Two live 1.6 mm pins leave the mouth of a steel port tube in a vacuum furnace, and this piece keeps them apart and off the steel. Taking the tube's mouth as datum, the seat is 14.4 mm in diameter and 2 mm deep, with a 13.2 mm bore behind; the pins stand 4.2 mm either side of the axis, and the 5 mm connectors on them begin 1.5 mm ahead of the mouth. The pins carry 8 A at up to 40 V, and in a 250 °C bake the tube grows 0.2 mm more than they do. The space behind must pump down to 1e-10 mbar through or past the piece. Yearly need: 60.

An insulator that bears 250 °C and gives off next to nothing in vacuum is needed, so I use alumina, pressed with its holes and fired. Firing can stray by 1%, and the fits allow for it.

The disc is 14.1 mm across in a 14.4 mm seat, and 1% of its diameter is 0.14 mm. The holes are 1.9 mm for 1.6 mm pins, while the 8.4 mm between the pins strays by only 0.08 mm. No grinding is needed.

At 3 mm thick it stands 1 mm out of the mouth and leaves 0.5 mm to the connectors. The 0.2 mm of growth in a bake therefore doesn't press it against them.

There are six holes on the pin circle. The four spare ones give 4 × π/4 × 1.9² = 11 mm² for pumping the port, against 1.6 mm² round the two pins. They also let the disc go on at any 60° turn.

The part in OpenSCAD (millimetres):

```openscad
// Power guide. z = 0 is its front face, 1 mm ahead of the tube's mouth; +z points out of the tube, to the connectors.

$fn = 96;

GUIDE_D = 14.1;
GUIDE_T = 3;
PIN_R = 4.2;
PIN_HOLE = 1.9;
INNER_HOLE_R = 1.4;
POWER_HOLES = [6, 0];

eps = 0.01;

module pin_holes(radius, count, start = 0) {
    for (i = [0 : 1 : count - 1])
        rotate([0, 0, start + i * 360 / count])
            translate([radius, 0, -GUIDE_T - eps])
                cylinder(d = PIN_HOLE, h = GUIDE_T + 2 * eps);
}

module make_pin_guide(holes, inner_holes) {
    difference() {
        translate([0, 0, -GUIDE_T])
            cylinder(d = GUIDE_D, h = GUIDE_T);
        pin_holes(PIN_R, holes);
        if (inner_holes > 0)
            pin_holes(INNER_HOLE_R, inner_holes, 180 / holes);
    }
}

make_pin_guide(POWER_HOLES[0], POWER_HOLES[1]);
```
